A hollow stainless arm holds a spinning wafer disk and its motor head inside a vacuum chamber. We need the joint at the end of the arm, which can be undone to exchange the head.

- The arm is a tube of 110 mm outside and 80 mm inside diameter. Cables and water hoses pass through it, in air.
- The head has a flat aluminium face, 166 mm wide, with the arm on its centre line. It has four M10 threads, 24 mm deep, on a 140 mm circle at 45°, and a 70 mm opening.
- The joint must keep the air inside from the vacuum outside, with an O-ring of 5.3 mm cord.
- The head weighs 70 kg, centred 95 mm beyond the joint.
- The tilt drive twists the arm with up to 640 N m.
- No paint or plating in the vacuum.
- We build 12 machines a year, with one each.

The arm is stainless, so the flange is 304 as well and can be welded to the tube's end. It is a plain ring, turned to 164 mm outside and 16 mm thick, with the tube's own 80 mm bore so that nothing catches the cables.

Twist is the largest load. At the 140 mm circle it is 640/0.07 = 9.1 kN, or 2.3 kN a screw. An M10 tightened to about 18 kN holds 18 × 0.15 = 2.7 kN by friction, so four screws in 11 mm holes do without dowels. Their 16 mm heads stand 7 mm clear of the tube and 4 mm inside the rim.

The O-ring groove is cut here, which leaves the head's face flat. At 100 mm mean diameter it lies between bore and screws, with 6.6 mm of land inside it, so no screw hole needs a seal. It is 4 mm deep, which squeezes the cord by a quarter, and leaves 12 mm of metal beneath.

CAD program (OpenSCAD, mm):

```openscad
// Arm flange.

$fn = 192;

CLEAR_10 = 11;
GROOVE_W = 6.8;
GROOVE_D = 4;
ARM_D = 164;
ARM_BORE = 80;
ARM_FLANGE_T = 16;
ARM_SEAL = 100;
ARM_HOLES_D = 140;
ARM_HOLES_N = 4;
eps = 0.01;

// A bolt circle; it straddles the +x axis.
module bolt_circle(diameter, count) {
    for (k = [0 : count - 1])
        rotate([0, 0, (k + 0.5) * 360 / count])
            translate([diameter / 2, 0, 0])
                children();
}

// A groove of mean diameter, cut down from z = 0.
module ring_groove(diameter) {
    translate([0, 0, -GROOVE_D])
        linear_extrude(GROOVE_D + eps)
            difference() {
                circle(d = diameter + GROOVE_W);
                circle(d = diameter - GROOVE_W);
            }
}

module arm_flange() {
    difference() {
        translate([0, 0, -ARM_FLANGE_T])
            linear_extrude(ARM_FLANGE_T)
                difference() {
                    circle(d = ARM_D);
                    circle(d = ARM_BORE);
                    bolt_circle(ARM_HOLES_D, ARM_HOLES_N)
                        circle(d = CLEAR_10);
                }
        ring_groove(ARM_SEAL);
    }
}

arm_flange();
```
